- Drives both jaws of a small electric cup gripper, one from each side, in opposite directions.
- Motor shaft: 4 mm in diameter with a flat 1.5 mm from its centre. It gives 0.8 N m, 1 N m at the peak, at 60 rpm.
- Two brass racks run past the shaft on opposite sides, their backs 10.5 mm from its axis. Their teeth will be cut to match.
- Each rack needs at least 70 N, and should move at 25 mm/s or more over a 10.5 mm stroke.
- Height: 5 mm between the frame below and the sliding jaws above.
- Light grease, indoors, many short strokes a day.
- 800 a year.

Force and speed fix the radius. For 70 N on each of two racks from 0.8 N m it can't exceed 0.8 / (2 × 70) = 5.7 mm; for 25 mm/s at one turn a second it can't be under 4.0 mm. I take 5 mm, which gives 80 N and 31 mm/s. The full stroke is then 120° of turn.

Module 0.5 with 20 teeth makes that radius and leaves 2.4 mm of metal between tooth root and bore. At the 1 N m peak each mesh carries 100 N, and the tooth root sees about 100 / (4.5 × 0.5 × 0.32) = 140 MPa. C45 takes that without hardening.

The teeth are 4.5 mm wide, which leaves 0.5 mm of the height as clearance. They are thinned by 0.05 mm for backlash, so that the two racks don't bind. The blank is turned, its D-shaped bore broached with 0.04 mm of play for adhesive, and the teeth hobbed. The flat carries the torque if the bond lets go.

The model, in FreeCAD:

```python
"""Pinion. Involute teeth, 20 degrees."""

import math
import FreeCAD as App
import Part
from FreeCAD import Vector

SLIP = 0.04
EDGE = 0.5
MOTOR_SHAFT = 4
MOTOR_FLAT = 1.5
MODULE, PINION_TEETH, GEAR_W, BACKLASH = 0.5, 20, 5, 0.05
PINION_R = MODULE * PINION_TEETH / 2


def d_shaft(play=0):
    shaft = Part.makeCylinder((MOTOR_SHAFT + play) / 2, GEAR_W)
    flat = Part.makeBox(2, MOTOR_SHAFT, GEAR_W, Vector(MOTOR_FLAT + play / 2, -MOTOR_SHAFT / 2, 0))
    return shaft.cut(flat)


base, root, tip = PINION_R * math.cos(math.radians(20)), PINION_R - 1.25 * MODULE, PINION_R + MODULE

def involute(r):
    a = math.acos(min(base / r, 1))
    return math.tan(a) - a

half = (math.pi * MODULE / 2 - BACKLASH) / (2 * PINION_R) + involute(PINION_R)
flank = [Vector(r * math.cos(half - involute(r)), r * math.sin(half - involute(r)), 0) for r in (root, base, PINION_R, tip)]
opposite = [Vector(p.x, -p.y, 0) for p in flank]

# One tooth and the root arc up to the next tooth
pitch = 2 * math.pi / PINION_TEETH
root_mid = Vector(root * math.cos(pitch / 2), root * math.sin(pitch / 2), 0)
root_end = Vector(root * math.cos(pitch - half), root * math.sin(pitch - half), 0)
tooth = [
    Part.LineSegment(opposite[0], opposite[1]).toShape(),
    Part.Arc(*opposite[1:]).toShape(),
    Part.LineSegment(opposite[3], flank[3]).toShape(),
    Part.Arc(flank[3], flank[2], flank[1]).toShape(),
    Part.LineSegment(flank[1], flank[0]).toShape(),
    Part.Arc(flank[0], root_mid, root_end).toShape(),
]

outline = []
for i in range(PINION_TEETH):
    outline += [e.rotated(Vector(0, 0, 0), Vector(0, 0, 1), i * 360 / PINION_TEETH) for e in tooth]

pinion = Part.Face(Part.Wire(outline)).extrude(Vector(0, 0, GEAR_W - EDGE))
pinion = pinion.cut(d_shaft(SLIP))

result = pinion
Part.show(result)
```
